The right armrest of a powered wheelchair also carries its joystick. Its shell is to be designed; 50 a year, and the shape may still change.

Datum: the tilt axis, x rearward, y up, z inboard from the middle plane.

- A 10 mm aluminium beam runs inside, z = 2 to 12. Its top is at y = 79.3, from x = 66 to 300. It has M4 threads on its inboard face at (120, 60) and (215, 69).
- A 200 x 40 mm pad is glued on top, x = 105 to 305. It takes 914 N, aimed 15° outboard of straight down.
- Joystick at x = 35: flange 96 x 46 mm, body 36 mm wide and 26 deep. Two 2.9 mm tapping screws: 30 ahead and 17 outboard, 30 behind and 17 inboard.
- Round the axis, neighbours leave an 80 mm circle. The arm enters from behind, 45.5° below x, and tilts 12°. Its core, 30 mm square, runs 22 mm below the line through the axis, z = -5 to 25. A control pod stands ahead; its back leans 29.5° forward of y and passes 2 mm behind the axis.
- Snap-in caps for 60 mm holes close both sides.

A hollow shell with a joystick seat, inner bosses and openings on several sides would need a mould with many slides. At 50 a year, with changes likely, I print it in PA12 and paint it.

The shell is 2.5 mm thick and is not meant to carry the arm's weight. Its roof lies 0.2 mm above the beam, so under load it settles and the beam takes the 883 N that press down. The 237 N outboard reach the beam through the two bosses. They act 17 mm above the bosses, and the pad's middle lies 2 mm outboard of the beam, so the load also tips the shell outboard: 237 x 17 + 883 x 2 = 5800 N mm, or 5.8 N m. Only the bosses and their screws hold that, on a 2.5 mm wall, and this is still open: the first shell must be tried under the full 914 N. If a boss gives way, webs must tie both to the roof. The top has a flat for the pad and another for the joystick.

The hub is a 78 mm drum, 1 mm inside its neighbours all round, and 65 mm wide. Both sides have 60 mm holes for the caps. It is cut open at the front for the pod, and below for the arm as it tilts.

Two bosses reach from the inboard wall to the beam. Their M4 screws sit deep inside, on 3 mm floors. Under the joystick a 36.6 mm hole takes its body, and two small posts take its screws.

The part in build123d (millimetres):

```python
"""Right armrest. Drawn with z outboard, then mirrored to the brief's datum and turned 15 degrees about z, rear end up, to lie aslant in the printer."""

import functools
import math
from bisect import bisect
from itertools import accumulate
from build123d import *

LEFT, RIGHT = 1, -1
WALL = 2.5
SEAM = 1
CLEAR = {3: 3.4, 4: 4.5, 5: 5.5, 6: 6.6, 8: 9, 10: 11}  # ISO 273 clearance holes
PILOT = {2.9: 2.3, 4.2: 3.3}  # holes for self-tapping screws
ARM_SLOPE = 52.5
ARM_X = 268
CORE = 30
CORE_WALL = 3
EYE_T = 10
EYE_Z = -CORE / 2 + CORE_WALL
CAP_HOLE = 60
HEAD_X = 278
HEAD_R = 39
HEAD_W = 65
REST_SLOPE, REST_TOP = 7, 82
REST_ROWS = [(-60, -32, 32, -4, 82, (6, 3), 70), (-10, -32, 32, -2, 82, (6, 3), 70), (35, -32, 32, 9, 82, (6, 3), 71), (117, -31, 31, 35, 82, (6, 2.6), 72),
             (215, -30, 30, 55, 82, (6, 2.6), 74), (290, -28, 28, 64, 82, (6, 2.6), 75), (338, -27, 27, 68, 82, (5, 2.6), 76)]
REST_NOSE = 24
REST_SCREWS = [(120, 60), (215, 69)]
PAD = (105, 305, 40)
HEAD_CORE_X = ARM_X + EYE_Z + EYE_T
JOYSTICK_AT = 35
JOYSTICK_FLANGE = (96, 46, 5)
JOYSTICK_BODY = (36, 26)
JOYSTICK_SCREWS = [(-30, 17), (30, -17)]
POD_LEAN = 22.5
POD_BACK = 2
ORIGIN = Location()
SUB = Mode.SUBTRACT


def aim(at, z, x=None):
    return Location(Plane(origin=at, z_dir=z, x_dir=x))


def up(z):
    return Pos(0, 0, z)


def listed(items):
    return items if isinstance(items, list) else [items]


def peg(places, d, z0, z1, mode=Mode.ADD):
    with Locations(*[p * up((z0 + z1) / 2) for p in listed(places)]):
        Cylinder(d / 2, abs(z1 - z0), mode=mode)


def hole(places, d, z0, z1):
    peg(places, d, z0, z1, SUB)


def block(x, y, z, mode=Mode.ADD, places=ORIGIN):
    with Locations(*[p * Pos(sum(x) / 2, sum(y) / 2, sum(z) / 2) for p in listed(places)]):
        Box(*(abs(b - a) for a, b in (x, y, z)), mode=mode)


def span(width):
    return -width / 2, width / 2


def prism(sketch, z0, z1, mode=Mode.ADD, place=ORIGIN):
    """Extrudes a flat sketch from z0 to z1 of a place."""
    extrude(place * up(z0) * sketch, amount=z1 - z0, dir=Plane(place).z_dir, mode=mode)


def outline(points, radius=0):
    """A polygon; a third number at a corner is its own radius."""
    with BuildSketch() as sketch:
        flat = [tuple(p[:2]) for p in points]
        area = sum(a[0] * b[1] - a[1] * b[0] for a, b in zip(flat, flat[1:] + flat[:1]))
        Polygon(*(flat if area > 0 else flat[::-1]), align=None)
        for p in points:
            if r := (p[2] if len(p) > 2 else radius):
                fillet(sketch.vertices().sort_by_distance((*p[:2], 0))[0], r)
    return sketch.sketch


def rounded_rectangle(width, length, radius):
    with BuildSketch() as sketch:
        RectangleRounded(width, length, radius)
    return sketch.sketch


def spin(points, radius=0, mode=Mode.ADD):
    """Revolves a half section of (r, z) about z."""
    revolve(Plane.XZ * outline(points, radius), Axis.Z, mode=mode)


def handed(part, side, about=Plane.YZ):
    """Pieces are drawn for the left side; the right one is their mirror image."""
    with BuildPart() as piece:
        add(part)
        if side == RIGHT:
            mirror(about=about, mode=Mode.REPLACE)
    return piece.part


REST_NEST = Rot(0, 0, 15)


def nested(part, nest):
    with BuildPart() as piece:
        add(nest * part)
    return piece.part


def section(x, y0, y1, z0, z1, above, below, mid, lean=0.0):
    """The outline across X: y0 to y1 wide at height mid, z0 to z1 high; the powers say how full it is, 2 an ellipse, 6 nearly square.
    lean is the slope of the draft toward +z, on the flanks and on the end at -x."""
    y, half, edges = (y0 + y1) / 2, (y1 - y0) / 2, []
    for high, power in ((z1 - mid, above), (z0 - mid, below)):
        turns = [k * math.pi / 400 for k in range(401)]
        rise = [abs(math.sin(t)) ** (2 / power) if 0 < k < 400 else 0 for k, t in enumerate(turns)]
        fine = [Vector(x + lean * high * r, y + (half - 1.5 * lean * high * r) * math.copysign(abs(math.cos(t)) ** (2 / power), math.cos(t)), mid + high * r) for t, r in zip(turns, rise)]
        run = [0, *accumulate((b - a).length for a, b in zip(fine, fine[1:]))]
        spots = [(bisect(run, s := run[-1] * k / 12) - 1, s) for k in range(1, 12)]
        points = [fine[0], *(fine[i] + (fine[i + 1] - fine[i]) * ((s - run[i]) / (run[i + 1] - run[i])) for i, s in spots), fine[-1]]
        ways = [(Vector(lean, -1.5 * lean * way, 1) * way * high).normalized() * (run[-1] / 12) for way in (1, -1)]
        edges.append(Edge.make_spline(points, ways, parameters=list(range(13)), scale=False))
    return Wire(edges)


def even(rows, count):
    """Rows at even steps, on curves that pass through the given ones and never overshoot them."""
    steps = [math.hypot(b[0] - a[0], max(abs(v - u) for u, v in zip(a[1:5], b[1:5]))) for a, b in zip(rows, rows[1:])]
    rates = [[(v - u) / h for u, v in zip(a, b)] for a, b, h in zip(rows, rows[1:], steps)]
    slopes = [rates[0], *([2 * p * q / (p + q) if p * q > 0 else 0 for p, q in zip(a, b)] for a, b in zip(rates, rates[1:])), rates[-1]]
    out = []
    for i in range(count):
        s, k = i * sum(steps) / (count - 1), 0
        while k < len(steps) - 1 and s > steps[k]:
            s, k = s - steps[k], k + 1
        t, h = s / steps[k], steps[k]
        out.append([(1 + 2 * t) * (1 - t) ** 2 * a + t * (1 - t) ** 2 * h * p + t * t * (3 - 2 * t) * b + t * t * (t - 1) * h * q for a, b, p, q in zip(rows[k], rows[k + 1], slopes[k], slopes[k + 1])])
    return out


def barrel(row, depth):
    """Rows that close an end as a barrel about z."""
    x, y0, y1, z0, z1, above, below, mid = row
    y = (y0 + y1) / 2
    return [(x + depth * (1 - math.sqrt(1 - f * f)), y + (y0 - y) * f, y + (y1 - y) * f, mid + (z0 - mid) * g, mid + (z1 - mid) * g, above, below, mid)
            for f in (0.2, 0.3, 0.4, 0.5, 0.6, 0.7, 0.8, 0.87, 0.93, 0.97, 0.99, 1) for g in [1 - (1 - f) ** 4 * 1.3]]


def body(rows, wall=0.0, start=0, end=0, lean=0.0):
    """A smooth solid along X through rows (x, y0, y1, z0, z1, fullness, mid); with wall, the room inside it. start and end close it as a barrel."""
    rows = [(*r[:5], *(r[5] if isinstance(r[5], tuple) else (r[5], r[5])), r[6]) for r in rows]
    near = [(rows[max(k - 1, 0)], rows[min(k + 1, len(rows) - 1)]) for k in range(len(rows))]
    rows = [(r[0], *(r[i] + wall * math.hypot(1, (b[i] - a[i]) / (b[0] - a[0])) * (1 if i % 2 else -1) for i in range(1, 5)), *r[5:]) for r, (a, b) in zip(rows, near)]
    for way, depth in ((1, start), (-1, end)):
        first, *rest = rows[::way]
        first = (first[0] + way * (wall if depth else -bool(wall)), *first[1:])
        rows = ((barrel(first, way * (depth - wall)) if depth else [first]) + rest)[::way]
    return Solid.make_loft([section(*r, lean) for r in even(rows, 34)])


REST_PLANE = aim((0, 0, 0), (0, 1, 0), (1, 0, 0))  # lays the lofted rows into the side view
POD_IN_REST = Rot(0, 0, POD_LEAN + REST_SLOPE)
ARM_IN_REST = Rot(0, 0, 180 - ARM_SLOPE + REST_SLOPE)
CORE_FACE = HEAD_CORE_X - HEAD_X  # the beam's inboard face, from the middle plane, as drawn before mirroring


def on_rest(x, height=REST_TOP):
    return aim((x, height, 0), (0, 1, 0), (1, 0, 0))


def head_screws(points, side=LEFT):
    return [aim((*at, side * CORE_FACE), (0, 0, -side)) for at in points]


@functools.cache
def armrest_skin():
    inner = HEAD_W / 2 - WALL
    with BuildPart() as rest:
        add(REST_PLANE * body(REST_ROWS, end=REST_NOSE))
        spin([(0, -HEAD_W / 2), (HEAD_R, -HEAD_W / 2, 1.5), (HEAD_R, HEAD_W / 2, 1.5), (0, HEAD_W / 2)])
        add(REST_PLANE * body(REST_ROWS, WALL, end=REST_NOSE), mode=SUB)
        hole(ORIGIN, 2 * (HEAD_R - WALL), -inner, inner)
        hole(ORIGIN, CAP_HOLE, *span(2 * HEAD_W))
    return rest.part


side = RIGHT

inner = HEAD_W / 2 - WALL
with BuildSketch() as front:  # all that the pod takes
    add(POD_IN_REST * outline([(POD_BACK + SEAM / 2, -60), (POD_BACK + SEAM / 2, 150), (-120, 150), (-120, -60)]))
    Circle(HEAD_R + 0.1, mode=SUB)
with BuildPart() as rest:
    add(armrest_skin())
    prism(front.sketch, -HEAD_W, HEAD_W, SUB)
    block((-60, POD_BACK), (-60, 60), (-inner, inner), SUB, POD_IN_REST)
    block((-60, 0), (-8, 60), (-inner, inner), SUB, ARM_IN_REST)  # the arm's way in
    prism(rounded_rectangle(PAD[1] - PAD[0], PAD[2], 12), -1.5, 0.3, place=on_rest((PAD[0] + PAD[1]) / 2))  # flat for the pad
    for place, height in zip(head_screws(REST_SCREWS), (17, 16)):
        peg(place, 12, 0, height)
    hole(head_screws(REST_SCREWS), 8.4, 3, 30)
    hole(head_screws(REST_SCREWS), CLEAR[4], 0, 3)
    if side == RIGHT:
        stick = on_rest(JOYSTICK_AT)
        prism(rounded_rectangle(*JOYSTICK_FLANGE[:2], 10), -2, 0.3, place=stick)
        hole(stick, JOYSTICK_BODY[0] + 0.6, -5, 1)
        screws = [stick * Pos(x, side * y) for x, y in JOYSTICK_SCREWS]
        peg(screws, 7.5, -8, 0)
        hole(screws, PILOT[2.9], -8, 1)

result = nested(handed(rest.part, side, Plane.XY), REST_NEST)
```
